A 16-port patch panel needs its main frame, which hangs from a 19-inch rack by M6 screws at 465.1 x 31.75 mm, with a face of 482.6 x 43.65, a body under 450 wide and a depth of 125 at most. With x from the centre, y back from the front and z up from the underside, it takes two jack banks 128 wide, flush with the front at x ±104 and z 11.3 to 24.8, whose shields earth on the back of the face through spring fingers 4 wide, at bank offsets -48, -16, 16, 48 and z 36.2; eighteen press-in posts in 4.2 holes, at bank offsets -48, -16, 16, 48 (y 22) and -64, -40, -8, 24, 56 (y 59); M4 screws at (±20, 83) and (-208, 104.2), seated at z 10; side braces with outer faces at x ±218.6; and a cover that slides in from behind, its top at z 41.7. Sixteen cables leave at z 9.6, need tying and weigh 50 N at y 100, with another unit 0.8 below; 20,000 are made a year.

The cables put 50 N x 100 mm = 5 N·m on the face, and there is 0.8 mm to sag in. I fold lip, face, floor, riser and shelf from one galvanised sheet, 1.5 thick, so that no joint lies between floor and ears. At this volume a progressive die pays; powder coat follows. It would insulate the shields' fingers, so the back of the face is masked from z 33 to 39 and from x 50 to 158 on both sides, and stays bare zinc there.

The 8.5 step of the riser stiffens the floor's rear edge and brings the shelf to z 10, level with the cables to 0.4. Its rear edge is cut into 24 T-shaped fingers at 16 pitch, whose heads overhang their necks by 2.5 a side and keep the ties on.

Each window is 128.6 wide, 0.3 clear of the jacks at either end. Beside each ear, reliefs 3.7 deep run 1 past the outside of the 2.7 bend. The rack slots are 10.5 x 7, which lets an M6 screw shift 2.25 sideways. Collars 1.4 high under the shelf give the M4 screws 2.9 of thread, about four turns.

CAD program (FreeCAD, mm):

```python
"""Chassis."""

import math

import FreeCAD as App
import Part
from FreeCAD import Vector

PORTS, PITCH = 8, 16
BANK_X = [-104, 104]
PORT_X = [(i - (PORTS - 1) / 2) * PITCH for i in range(PORTS)]
WEB_X = [x + PITCH / 2 for x in PORT_X[:-1]]
WIDTH, HEIGHT, DEPTH = 482.6, 43.65, 110
RACK_X, RACK_Z, SLOT_L, SLOT_W, EAR_R = 465.1, 31.75, 10.5, 7, 4
SHEET, BEND_R = 1.5, 1.2
BODY_W, LIP = 440, 13
RELIEF_W, RELIEF_DEPTH = 2, 3.7
WINDOW_W, WINDOW_H, WINDOW_Z, WINDOW_R = 128.6, 14.6, 18.1, 0.5
RISER_Y, SHELF_Z, TRAY_W = 68.5, 10, 436
FLOOR_STEP_Y, NOTCH_R = 4, 1
FINGERS, GAP_W, GAP_NECK, GAP_DEPTH, FINGER_HEAD = 24, 10, 5, 10, 4  # T-shaped tie fingers
GAP_X = [(i - FINGERS / 2) * PITCH for i in range(FINGERS + 1)]
GAP_HALF = [(GAP_W / 2, -GAP_DEPTH, NOTCH_R), (GAP_W / 2, -FINGER_HEAD, NOTCH_R), (GAP_NECK / 2, -FINGER_HEAD, NOTCH_R),
            (GAP_NECK / 2, 0, NOTCH_R), (GAP_W / 2, 0), (GAP_W / 2, SHEET)]
EARTH_X, EARTH_Y = -208, 104.2
COLLAR_THREAD = 4
COLLAR_H = 1.4
COVER_SCREWS = [(x, 83) for x in (-20, 20)]  # on toothed washers, they hold and earth the cover
COLLARS = [(EARTH_X, EARTH_Y), *COVER_SCREWS]
CHASSIS_SECTION = [(LIP, HEIGHT), (0, HEIGHT, BEND_R + SHEET), (0, 0, BEND_R + SHEET), (RISER_Y, 0, BEND_R + SHEET),
                   (RISER_Y, SHELF_Z - SHEET, BEND_R), (DEPTH, SHELF_Z - SHEET), (DEPTH, SHELF_Z),
                   (RISER_Y - SHEET, SHELF_Z, BEND_R + SHEET), (RISER_Y - SHEET, SHEET, BEND_R),
                   (SHEET, SHEET, BEND_R), (SHEET, HEIGHT - SHEET, BEND_R), (LIP, HEIGHT - SHEET)]
STANDOFF_D = 4.2
FRONT_ROW, REAR_ROW = 22, 59  # standoffs before and behind the terminal blocks take the punch-down tool's push
BOARD_SCREWS = [*[(x, FRONT_ROW) for x in WEB_X[::2]], (PORT_X[0] - PITCH / 2, REAR_ROW)]
CLAMP_SCREWS = [(x, REAR_ROW) for x in PORT_X[1::2]]

X, Y, Z = Vector(1, 0, 0), Vector(0, 1, 0), Vector(0, 0, 1)


def symmetric(half):
    """Corners on both sides of u = 0, from those on the right."""
    return [(-u, *rest) for u, *rest in reversed(half)] + half


def rectangle(u, v, width, height, radius):
    """Corners of a rounded rectangle centred on (u, v)."""
    return [(u + i * width / 2, v + j * height / 2, radius) for i, j in ((-1, -1), (1, -1), (1, 1), (-1, 1))]


def outline(corners, u_axis, v_axis):
    """A face through square corners (u, v) or (u, v, radius)."""
    points = [u_axis * c[0] + v_axis * c[1] for c in corners]
    bends = []
    for i, corner in enumerate(corners):
        point = points[i]
        if len(corner) == 2:
            bends.append([point])
            continue
        radius = corner[2]
        back = (points[i - 1] - point).normalize()
        ahead = (points[(i + 1) % len(points)] - point).normalize()
        middle = point + (back + ahead) * (radius * (1 - math.sqrt(0.5)))
        bends.append([point + back * radius, middle, point + ahead * radius])
    edges = []
    for i, bend in enumerate(bends):
        start = bends[i - 1][-1]
        if (bend[0] - start).Length > 1e-6:
            edges.append(Part.LineSegment(start, bend[0]).toShape())
        if len(bend) == 3:
            edges.append(Part.Arc(*bend).toShape())
    return Part.Face(Part.Wire(edges))


# lip, face, floor, riser and shelf
section = outline(CHASSIS_SECTION, Y, Z)
section.translate(X * (-BODY_W / 2))
chassis = section.extrude(X * BODY_W)
lip_corners = [e for e in chassis.Edges if abs(e.CenterOfMass.y - LIP) < 0.01 and abs(e.Length - SHEET) < 0.01]
chassis = chassis.makeFillet(NOTCH_R, lip_corners)

# the floor and the shelf are narrower than the lip
tray = outline(symmetric([(TRAY_W / 2, 0), (TRAY_W / 2, DEPTH, EAR_R)]), X, Y).extrude(Z * SHELF_Z)
trim = Part.makeBox(WIDTH, DEPTH, SHELF_Z, Vector(-WIDTH / 2, FLOOR_STEP_Y, 0)).cut(tray)
chassis = chassis.cut(trim)

# ears, with a relief beside each bend
reliefs = [
    outline(rectangle((BODY_W + RELIEF_W) / 2, z, RELIEF_W, 2 * RELIEF_DEPTH, RELIEF_W / 2), X, Z).extrude(Y * SHEET)
    for z in (0, HEIGHT)
]
ear = outline(
    [(BODY_W / 2, 0), (WIDTH / 2, 0, EAR_R), (WIDTH / 2, HEIGHT, EAR_R), (BODY_W / 2, HEIGHT)], X, Z
).extrude(Y * SHEET)
ear = ear.cut(reliefs)
chassis = chassis.fuse([ear, ear.mirror(Vector(0, 0, 0), X)]).removeSplitter()

# rack slots and jack windows
rack_slots = [
    outline(rectangle(x, HEIGHT / 2 + z, SLOT_L, SLOT_W, SLOT_W / 2), X, Z).extrude(Y * SHEET)
    for x in (-RACK_X / 2, RACK_X / 2)
    for z in (-RACK_Z / 2, RACK_Z / 2)
]
windows = [
    outline(rectangle(x, WINDOW_Z, WINDOW_W, WINDOW_H, WINDOW_R), X, Z).extrude(Y * SHEET)
    for x in BANK_X
]
chassis = chassis.cut(rack_slots + windows)

# standoff holes, and the gaps between the tie fingers
standoff_holes = [
    Part.makeCylinder(STANDOFF_D / 2, SHELF_Z, Vector(bank + x, y, 0))
    for bank in BANK_X
    for x, y in BOARD_SCREWS + CLAMP_SCREWS
]
gap = outline(symmetric(GAP_HALF), X, Y).extrude(Z * SHELF_Z)
gaps = [gap.translated(Vector(x, DEPTH, 0)) for x in GAP_X]
chassis = chassis.cut(standoff_holes + gaps)

# threaded collars under the shelf
collar_z = SHELF_Z - SHEET - COLLAR_H
collars = [Part.makeCylinder((COLLAR_THREAD + SHEET) / 2, COLLAR_H, Vector(x, y, collar_z)) for x, y in COLLARS]
threads = [Part.makeCylinder(COLLAR_THREAD / 2, COLLAR_H + SHEET, Vector(x, y, collar_z)) for x, y in COLLARS]
chassis = chassis.fuse(collars).cut(threads)

result = chassis.removeSplitter()
Part.show(result)
```
